The lowest level of our restaurant robot has to carry 10 kg of dishes and catch whatever spills from the levels above, say 2 litres of soup, with the electronics right below. The robot drives on slopes of up to 5°. Staff wipe it out in place through two side openings.

Datum is the top of the aluminium floor plate, on the robot's axis; the plate is flat, R243.5, with Ø80 holes. The round outer wall is R247 inside, and a joint strip behind it narrows that to R244 up to 17 mm. The openings' sills are at 30 mm, toward ±y. Toward +x and -x, black liners hang down to 20.5 mm. They are upright arcs, R430 on their outer faces, each centred 215 mm beyond the axis on the opposite side and reaching 21.5° to either side of the x axis. What runs down them must land in your part. Frame uprights stand behind them, from R435.2 about the same centres.

It is sealed to the outer wall later, between the liners only. One per robot, 200 a year.

No leak means no hole and no joint, so the level becomes a single tray, vacuum formed from ABS on a one-sided tool and 2.5 mm thick. The floor plate carries the dishes.

The outline uses all the floor there is. Toward the openings it is round, R243.5 at the top, which passes the joint strip and leaves a narrow gap for sealant. Toward the liners it follows arcs of R434. Its inner edge there is at about R431, just outside the liners' R430, so their drips fall in, except at the liners' ends: about the last 9 mm there stands over the rim, where only a slope of sealant leads the drips inward. The outside clears the uprights by 1.2 mm.

The wall is 20 mm high. That is 0.5 mm under the liners and 10 mm below the sills, so a cloth sweeps over it. Inside it is 17.5 mm deep over roughly 0.16 m², well over the 2 litres on the level.

Driving up or down a 5° slope, the tray's own wall is too low. The liquid then reaches only 17.5 / tan 5° = 200 mm back from the lower end, so about 0.55 litres fill it, and the rest would run over the rim behind a liner, toward the electronics. So once the liners hang, a bead of food-grade polyurethane sealant joins each liner's foot to the tray along its whole length, sloping inward. It also closes the gaps of about 4 mm between the liners' ends and the outer wall, from the tray's seal up to 35 mm above the floor plate. Two litres then stand about 33 mm high at the lower end, against the liner, and about 30 mm at the liner's ends.

Across a 5° slope the sills are too low for 2 litres. The liquid is then at most 27.5 mm deep and reaches 27.5 / tan 5° = 314 mm back from the outer wall. That is about 1.3 litres, and the rest runs out through the lower opening. No tray under these sills can hold it, so with soup on board the robot should not turn or stop across such a slope.

The bead also shuts out whatever runs down a liner's back. The liners' designer is therefore asked to seal the slots in them, round the shelf brackets and the leads, and the gaps at their ends from the bead up to the upper shelf. To take a liner out, its beads are cut, and laid anew afterwards.

The wall leans out by 25° and meets the floor in a 10 mm round, with 60 mm corners. That lets it off the tool, keeps the sheet from thinning, and leaves no crevice for food.

The part in build123d (millimetres):

```python
"""Tray."""

from functools import cache
from math import cos, radians, tan
from build123d import *

FORMED = 2.5                # vacuum-formed ABS, as it comes off the tool
LINER_R = 430
LINER_APEX = 215
LINER_X = LINER_APEX - LINER_R
TRAY_H = 20
TRAY_SLOPE = 25
TRAY_ROUND = 10
TRAY_CORNER = 60
TRAY_REACH = LINER_R + 4
FLOOR_R = 243.5


def tray_body(inset, height=TRAY_H):
    """The tray as a solid, `inset` inside its outer face, from its floor up to `height`."""
    grow = (height - TRAY_H) * tan(radians(TRAY_SLOPE)) - inset / cos(radians(TRAY_SLOPE))
    with BuildPart() as body:
        with BuildSketch(Plane.XY.offset(height)) as outline:
            Circle(FLOOR_R + grow)
            for x in (LINER_X, -LINER_X):
                with Locations(Pos(x, 0) * Rot(0, 0, 90)):
                    Circle(TRAY_REACH + grow, mode=Mode.INTERSECT)
            fillet(outline.vertices(), TRAY_CORNER + grow)
        extrude(amount=inset - height, taper=TRAY_SLOPE)
        fillet(body.edges().group_by(Axis.Z)[0], TRAY_ROUND - inset)
    return body.part


@cache
def make_tray():
    """Spill tray of the lowest level. It fills the floor, under the shelves' edges and both liners, has no hole, and is wiped out through the openings.
    The liners' feet are sealed to it, and hold back on a slope what its own wall can't."""
    with BuildPart() as tray:
        add(tray_body(0))
        add(tray_body(FORMED), mode=Mode.SUBTRACT)
    return tray.part


result = make_tray()
```
